We need the upper housing of a waterproof micro servo. It encloses the gears, supports the output and hangs the servo in its mount: two M2 screws 28.4 apart, opening 24.5 × 12.5.

Heights are from the servo's base, x from its middle. The middle case, 23.9 × 12, meets it at z 16.1 with a sealing cord whose inner edge lies 0.93 in from the side, and lips 0.7 high facing outwards 1.1 in. Four 1.2 screws come up at x ±10.5, y ±4.55, to z 19.1.

At x −5.8: gears 9.9 across up to z 22.6, a stop plate 9.8 across to 23.1, a bearing 8 × 2 from 23.2, then an O-ring 5 × 0.8 on a 5.0 shaft. At x 0.2: a 9.9 wheel to z 19.2, a 3.5 pinion to 22.6, the plate's 3.7 eye, and a 1.2 pin ending at 25.9.

Worst loads are 245 N sideways at the bearing and 180 N at the pin. Jets of water. 100,000 a year.

The inside steps inwards as it rises: gear room 10, bearing seat 8.01, O-ring gland 6.2, shaft hole 5.2. One core can therefore form it all from below without an undercut, and the seat and gland stay on one axis. That suits injection moulding, in PA6-GF30 for stiffness under the bearing's 245 N.

The gland squeezes the 0.8 ring by 0.2 on the 5.0 shaft. Lead-ins at seat and gland guide bearing and ring as the case is lowered over them.

The walls are 1.05, scalloped to 0.95 beside the wheels, which still covers the cord's inner edge at 0.93. The pin gets a blind 1.2 seat, 2.8 deep, in its own boss, so there is no hole to seal. The screws form their threads in 1.0 pilots, 4 deep, and bite for about 3 mm.

The ears are 1.7 thick. Their 2.0 holes open to the tips through 1.0 slots, which let them give round a full-size M2 screw.

The part in FreeCAD (millimetres):

```python
"""Top case."""

import math
import FreeCAD as App
import Part
from FreeCAD import Vector

LENGTH, WIDTH, CORNER, EDGE, BLEND, DRAFT = 23.9, 12, 1.2, 0.3, 0.15, 0.5
TOP_SEAM = 16.1
ROOF = 22.1
OUTPUT_X, LOBE_X = -5.8, 0.5
TURRET_D, TURRET_TOP, RING_D, HEIGHT = 11.9, 26, 9, 26.6
LOBE_D, LOBE_TOP, BOSS_D, BOSS_TOP = 6.4, 25.4, 3.3, 26.9
EAR_Z, EAR_T, EAR_SPAN, EAR_TIP_W, EAR_CORNER = 16.7, 1.7, 32.3, 10.5, 1
EAR_PITCH, EAR_HOLE, EAR_SLOT = 28.4, 2, 1
MARK_D, MARK_DEEP, MARK_Y = 3, 0.08, 3.2
PANEL_X, PANEL_L, PANEL_W, PANEL_DEEP, PANEL_CORNER = 7.55, 6.7, 9.4, 0.2, 0.6
NOOK_RIM, NOOK_GAP = 0.8, 0.25
DIMPLE_D, DIMPLE_DEEP, PIP_D = 2.5, 0.25, 0.9
SCREW_X = 10.5
SCREW_Y = 4.55
CLEAR_D, PILOT_D, PILOT_DEEP = 1.35, 1, 4
WALL, POST_R, CEILING, COVE = 1.05, 1.6, 20.9, 0.25
PLAY = 0.05
LEAD_IN = 0.3
WHEEL_ROOM_D, TURRET_ROOM_D, PINION_ROOM_D = 10.1, 10, 4.2
MODULE = 0.3
# Teeth of the pinion and the wheel
MESH_1 = (7, 32)
MESH_4 = (9, 31)
END_PLAY = 0.1
CHAMFER = 0.15
PIN_D = 1.2
PIN_L = 12
PIN_Z = 13.9
CENTRES = MODULE * sum(MESH_4) / 2
PIN_X = OUTPUT_X + CENTRES
MOTOR_X = PIN_X + MODULE * sum(MESH_1) / 2
BEARING_D = 8
BEARING_W = 2
BEARING_Z = 23.2
SEAT_PLAY = 0.01
GLAND_D = 6.2
GLAND_H = 0.9
GLAND_LEAD_IN = 0.25
SHAFT_HOLE = 5.2
GLAND_Z = BEARING_Z + BEARING_W + END_PLAY
SCREW_PLACES = [(x, y) for x in (-SCREW_X, SCREW_X) for y in (-SCREW_Y, SCREW_Y)]


def lean(height):
    """What the draft takes off one side over this height."""
    return height * math.tan(math.radians(DRAFT))


def joined(arcs):
    """A closed wire through three-point arcs, with straight lines across the gaps."""
    edges = []
    for i, (start, middle, end) in enumerate(arcs):
        edges.append(Part.Arc(start, middle, end).toShape())
        following = arcs[(i + 1) % len(arcs)][0]
        if end.distanceToPoint(following) > 1e-6:
            edges.append(Part.LineSegment(end, following).toShape())
    return Part.Wire(edges)


def rounded_rectangle(centre, length, width, corner):
    x, y = length / 2 - corner, width / 2 - corner
    arcs = []
    for turn, cx, cy in ((0, x, y), (90, -x, y), (180, -x, -y), (270, x, -y)):
        angles = [math.radians(turn + a) for a in (0, 45, 90)]
        arcs.append([centre + Vector(cx + corner * math.cos(a), cy + corner * math.sin(a), 0) for a in angles])
    return joined(arcs)


def case_outline(z, inset=0):
    return rounded_rectangle(Vector(0, 0, z), LENGTH - 2 * inset, WIDTH - 2 * inset, CORNER - inset)


def toward(start, target, distance):
    return start + (target - start).normalize() * distance


def room_outline(z, inset, post_r, corner=EDGE):
    """The case's plan less a wall, with a screw post in each corner."""
    x, y = LENGTH / 2 - inset, WIDTH / 2 - inset
    reach = post_r + corner
    post = Vector(SCREW_X, SCREW_Y, z)
    # Centres of the roundings where the post meets the end wall and the side wall
    c1 = Vector(x - corner, SCREW_Y - math.sqrt(reach**2 - (x - corner - SCREW_X) ** 2), z)
    c2 = Vector(SCREW_X - math.sqrt(reach**2 - (y - corner - SCREW_Y) ** 2), y - corner, z)
    p1, p4 = Vector(x, c1.y, z), Vector(c2.x, y, z)
    p2, p3 = toward(post, c1, post_r), toward(post, c2, post_r)
    quarter = [
        (p1, toward(c1, (p1 + p2) * 0.5, corner), p2),
        (p2, toward(post, (p2 + p3) * 0.5, post_r), p3),
        (p3, toward(c2, (p3 + p4) * 0.5, corner), p4),
    ]
    arcs = []
    for sx, sy in ((1, 1), (-1, 1), (-1, -1), (1, -1)):
        placed = [[Vector(sx * p.x, sy * p.y, z) for p in arc] for arc in quarter]
        if sx * sy < 0:
            placed = [arc[::-1] for arc in placed[::-1]]
        arcs += placed
    return joined(arcs)


def round_top(shape, radius):
    """Round all the edges that lie in the shape's top plane."""
    top = max(e.CenterOfMass.z for e in shape.Edges)
    return shape.makeFillet(radius, [e for e in shape.Edges if e.CenterOfMass.z > top - 0.001])


def drafted(foot, top, edge):
    """A prism that narrows from one outline to the other, its far edges rounded."""
    return round_top(Part.makeLoft([foot, top], True, True), edge)


def pip_dimple():
    foot = Vector(0, 0, -DIMPLE_DEEP)
    dimple = Part.makeCone(DIMPLE_D / 2 - DIMPLE_DEEP, DIMPLE_D / 2, DIMPLE_DEEP, foot)
    return dimple.cut(Part.makeCylinder(PIP_D / 2, DIMPLE_DEEP, foot))


def foot_blend(d):
    """The cove round the foot of a tower that stands on z = 0."""
    r = BLEND + lean(2 * BLEND)
    centre_x = d / 2 + BLEND
    inner_foot = Vector(-(d / 2 - PLAY), 0, 0)
    inner_top = Vector(-(d / 2 - PLAY), 0, BLEND)
    toe = Vector(-(centre_x - math.sqrt(r**2 - BLEND**2)), 0, 0)
    middle = Vector(-(centre_x - r * math.sqrt(0.5)), 0, BLEND - r * math.sqrt(0.5))
    head = Vector(-(centre_x - r), 0, BLEND)
    profile = Part.Wire([
        Part.LineSegment(inner_foot, toe).toShape(),
        Part.Arc(toe, middle, head).toShape(),
        Part.LineSegment(head, inner_top).toShape(),
        Part.LineSegment(inner_top, inner_foot).toShape(),
    ])
    return Part.Face(profile).revolve(Vector(0, 0, 0), Vector(0, 0, 1), 360)


def make_ear():
    root_x, root_y = LENGTH / 2 - CORNER, WIDTH / 2 - lean(ROOF - TOP_SEAM)
    plan = [(root_x, -root_y), (LENGTH / 2, -root_y), (EAR_SPAN / 2, -EAR_TIP_W / 2),
            (EAR_SPAN / 2, EAR_TIP_W / 2), (LENGTH / 2, root_y), (root_x, root_y), (root_x, -root_y)]
    ear = Part.Face(Part.makePolygon([Vector(x, y, EAR_Z) for x, y in plan])).extrude(Vector(0, 0, EAR_T))
    tips = [e for e in ear.Edges
            if e.CenterOfMass.x > EAR_SPAN / 2 - 0.001 and abs(e.CenterOfMass.z - EAR_Z - EAR_T / 2) < 0.001]
    ear = round_top(ear.makeFillet(EAR_CORNER, tips), BLEND)
    ear = ear.cut(Part.makeCylinder(EAR_HOLE / 2, EAR_T, Vector(EAR_PITCH / 2, 0, EAR_Z)))
    return ear.cut(Part.makeBox(EAR_SPAN / 2, EAR_SLOT, EAR_T, Vector(EAR_PITCH / 2, -EAR_SLOT / 2, EAR_Z)))


def make_top_case():
    case = drafted(case_outline(TOP_SEAM), case_outline(ROOF, lean(ROOF - TOP_SEAM)), EDGE)

    # Sunk panel over the motor with its dimple, and the nooks beside the turret
    panel = rounded_rectangle(Vector(PANEL_X, 0, ROOF), PANEL_L, PANEL_W, PANEL_CORNER)
    case = case.cut(Part.Face(panel).extrude(Vector(0, 0, -PANEL_DEEP)))
    case = case.cut(pip_dimple().translated(Vector(MOTOR_X, 0, ROOF - PANEL_DEEP)))
    nooks = Part.makeBox(LENGTH / 2 + OUTPUT_X - NOOK_RIM, WIDTH - 2 * NOOK_RIM, PANEL_DEEP,
                         Vector(NOOK_RIM - LENGTH / 2, NOOK_RIM - WIDTH / 2, ROOF - PANEL_DEEP))
    nooks = nooks.cut(Part.makeCylinder(TURRET_D / 2 + NOOK_GAP, PANEL_DEEP, Vector(OUTPUT_X, 0, ROOF - PANEL_DEEP)))
    for nook in nooks.Solids:
        upright = [e for e in nook.Edges if abs(e.CenterOfMass.z - ROOF + PANEL_DEEP / 2) < 0.001]
        case = case.cut(nook.makeFillet(PANEL_DEEP, upright))

    # Turret, bearing ring, lobe and pin boss
    for x, d, foot, top in ((OUTPUT_X, TURRET_D, CEILING, TURRET_TOP), (OUTPUT_X, RING_D, TURRET_TOP, HEIGHT),
                            (LOBE_X, LOBE_D, ROOF, LOBE_TOP), (LOBE_X, BOSS_D, LOBE_TOP, BOSS_TOP)):
        tower = Part.makeCone(d / 2, d / 2 - lean(top - foot), top - foot, Vector(x, 0, foot))
        tower.rotate(Vector(x, 0, 0), Vector(0, 0, 1), 180)
        case = case.fuse(round_top(tower, EDGE))

    # Blends at their feet; the turret's runs out at the roof's edges
    for x, d, foot in ((OUTPUT_X, RING_D, TURRET_TOP), (LOBE_X, LOBE_D, ROOF), (LOBE_X, BOSS_D, LOBE_TOP)):
        case = case.fuse(foot_blend(d).translated(Vector(x, 0, foot)))
    blend = foot_blend(TURRET_D - 2 * lean(ROOF - CEILING)).translated(Vector(OUTPUT_X, 0, ROOF))
    blend_w = WIDTH - 3 * EDGE
    case = case.fuse(blend.common(Part.makeBox(TURRET_D, blend_w, 2 * BLEND, Vector(OUTPUT_X, -blend_w / 2, ROOF))))

    # Ears: the micro servo mount, two slotted holes for M2 screws
    ear = make_ear()
    case = case.fuse(ear).fuse(ear.mirror(Vector(0, 0, 0), Vector(1, 0, 0)))
    cove_x, cove_z = LENGTH / 2 - lean(EAR_Z + EAR_T - TOP_SEAM), EAR_Z + EAR_T
    cove_y = WIDTH / 2 - CORNER
    cove = Part.makeBox(2 * EDGE, 2 * cove_y, 2 * EDGE, Vector(cove_x - EDGE, -cove_y, cove_z - EDGE))
    cove = cove.cut(Part.makeCylinder(EDGE, 2 * cove_y, Vector(cove_x + EDGE, -cove_y, cove_z + EDGE), Vector(0, 1, 0)))
    case = case.fuse(cove).fuse(cove.mirror(Vector(0, 0, 0), Vector(1, 0, 0)))
    case = case.removeSplitter()
    for x in (-EAR_PITCH / 2, EAR_PITCH / 2):
        for y in (-MARK_Y, MARK_Y):
            case = case.cut(Part.makeCylinder(MARK_D / 2, MARK_DEEP, Vector(x, y, EAR_Z)))

    # Gear room, scalloped for the wheels
    room_h = CEILING - TOP_SEAM
    slope = lean(room_h)
    case = case.cut(drafted(room_outline(TOP_SEAM, WALL, POST_R),
                            room_outline(CEILING, WALL + slope, POST_R + slope, EDGE - slope), COVE))
    for x in (OUTPUT_X, PIN_X):
        case = case.cut(Part.makeCone(WHEEL_ROOM_D / 2, WHEEL_ROOM_D / 2 - slope, room_h, Vector(x, 0, TOP_SEAM)))

    # Turret: gear chamber, the bearing's slip seat and the O-ring's gland, each with a lead-in
    seat_r = (BEARING_D + SEAT_PLAY) / 2
    profile = [(0, CEILING), (TURRET_ROOM_D / 2, CEILING), (TURRET_ROOM_D / 2, BEARING_Z), (seat_r + CHAMFER, BEARING_Z),
               (seat_r, BEARING_Z + LEAD_IN), (seat_r, GLAND_Z), (GLAND_D / 2 + CHAMFER, GLAND_Z), (GLAND_D / 2, GLAND_Z + GLAND_LEAD_IN),
               (GLAND_D / 2, GLAND_Z + GLAND_H), (SHAFT_HOLE / 2, GLAND_Z + GLAND_H), (SHAFT_HOLE / 2, HEIGHT), (0, HEIGHT), (0, CEILING)]
    chamber = Part.Face(Part.makePolygon([Vector(OUTPUT_X + r, 0, z) for r, z in profile]))
    case = case.cut(chamber.revolve(Vector(OUTPUT_X, 0, 0), Vector(0, 0, 1), 360))

    # Pocket for the third pinion and the stop plate's eye, the pin's upper seat and the screws' pilots
    r = PINION_ROOM_D / 2
    pocket = joined([
        (Vector(PIN_X, -r, CEILING), Vector(PIN_X + r, 0, CEILING), Vector(PIN_X, r, CEILING)),
        (Vector(OUTPUT_X, r, CEILING), Vector(OUTPUT_X - r, 0, CEILING), Vector(OUTPUT_X, -r, CEILING)),
    ])
    case = case.cut(Part.Face(pocket).extrude(Vector(0, 0, BEARING_Z - CEILING)))
    pin_seat = Vector(PIN_X, 0, BEARING_Z)
    case = case.cut(Part.makeCylinder(PIN_D / 2, PIN_Z + PIN_L + END_PLAY - BEARING_Z, pin_seat))
    case = case.cut(Part.makeCone(PIN_D / 2 + CHAMFER, PIN_D / 2, CHAMFER, pin_seat))
    for x, y in SCREW_PLACES:
        case = case.cut(Part.makeCylinder(PILOT_D / 2, PILOT_DEEP, Vector(x, y, TOP_SEAM)))
        case = case.cut(Part.makeCone(CLEAR_D / 2, PILOT_D / 2, LEAD_IN, Vector(x, y, TOP_SEAM)))
    return case.removeSplitter()


result = make_top_case()
Part.show(result)
```
